- Output shaft of a 32 mm motor; carries the rotor at its rear end.
- Datum: output tip.
- Customer's side: plain, nominal 3 mm, free for 12.5 mm from the tip. The mounting face lies at 14.8 mm.
- Front bearing inner ring, 3 mm bore, from 12.5 to 15.5 mm. It is already in the housing when the shaft enters from behind, tip first, and must end up tight.
- Loose spacer from 15.5 to 19.6 mm.
- Rear inner ring, tight, from 19.6 to 22.6 mm.
- Rotor hub, 2.98 mm bore, pressed on from 22.6 to 25.6 mm; nothing may stand out behind it.
- Loads: 5.5 N sideways at the tip, 3 N along the axis, 19 mN m.
- Up to 8,400 rpm; indoor air, with the output end exposed.
- Yearly need: 20,000.

The front ring has to pass over the whole output end and still finish tight. One diameter can't do both without a long press. So the output end is 2.99 mm and slips through, and a 0.3 mm cone at 12.5 mm leads to a 3.003 mm journal. The ring is pressed only over its own width.

The journal runs on to the rear end at 25.6 mm, flush with the hub. There it is 0.023 mm larger than the hub's bore.

Stainless 420 resists rust on the exposed end and can be hardened against wear from pulleys and couplings. The blank is turned, hardened, then ground on both diameters at once, which keeps them true to each other.

The side load bends the shaft most at the front bearing's centre, 14 mm from the tip: 77 N mm, or 29 MPa. Bending alone moves the tip about 0.01 mm. Both ends have 0.25 mm chamfers.

CAD program (FreeCAD, mm):

```python
"""Shaft. The output end at z = 0; the journal begins inside the front bearing."""

import FreeCAD as App
import Part
from FreeCAD import Vector

MOTOR_L = 10.8  # mounting face to the back of the cup
SHAFT_D = 3
OUTPUT_D = SHAFT_D - 0.01  # the output end slides through the front inner ring
JOURNAL_D = SHAFT_D + 0.003  # k5, paired with graded bores to 3 to 5 micrometres tight: each inner ring holds 150 N
JOURNAL_LEAD = 0.3  # the cone between the two
SHAFT_OUT = 14.8  # in front of the mounting face
SHAFT_CHAMFER = 0.25
SHAFT_L = SHAFT_OUT + MOTOR_L  # it ends flush with the cup's back
BOSS_H = 2.3
FRONT_BEARING_Z = -BOSS_H
JOURNAL_Z = SHAFT_OUT + FRONT_BEARING_Z  # from the shaft's tip


def rim(part, d, z):
    """The circular edge of that diameter about the axis at that height."""
    circles = [e for e in part.Edges if isinstance(e.Curve, Part.Circle)]
    return [e for e in circles
            if abs(2 * e.Curve.Radius - d) < 1e-3 and (e.Curve.Center - Vector(0, 0, z)).Length < 1e-3]


output = Part.makeCylinder(OUTPUT_D / 2, JOURNAL_Z)
lead = Part.makeCone(OUTPUT_D / 2, JOURNAL_D / 2, JOURNAL_LEAD, Vector(0, 0, JOURNAL_Z))
journal = Part.makeCylinder(JOURNAL_D / 2, SHAFT_L - JOURNAL_Z - JOURNAL_LEAD,
                            Vector(0, 0, JOURNAL_Z + JOURNAL_LEAD))
shaft = output.multiFuse([lead, journal]).removeSplitter()
shaft = shaft.makeChamfer(SHAFT_CHAMFER, rim(shaft, OUTPUT_D, 0) + rim(shaft, JOURNAL_D, SHAFT_L))

result = shaft
Part.show(result)
```
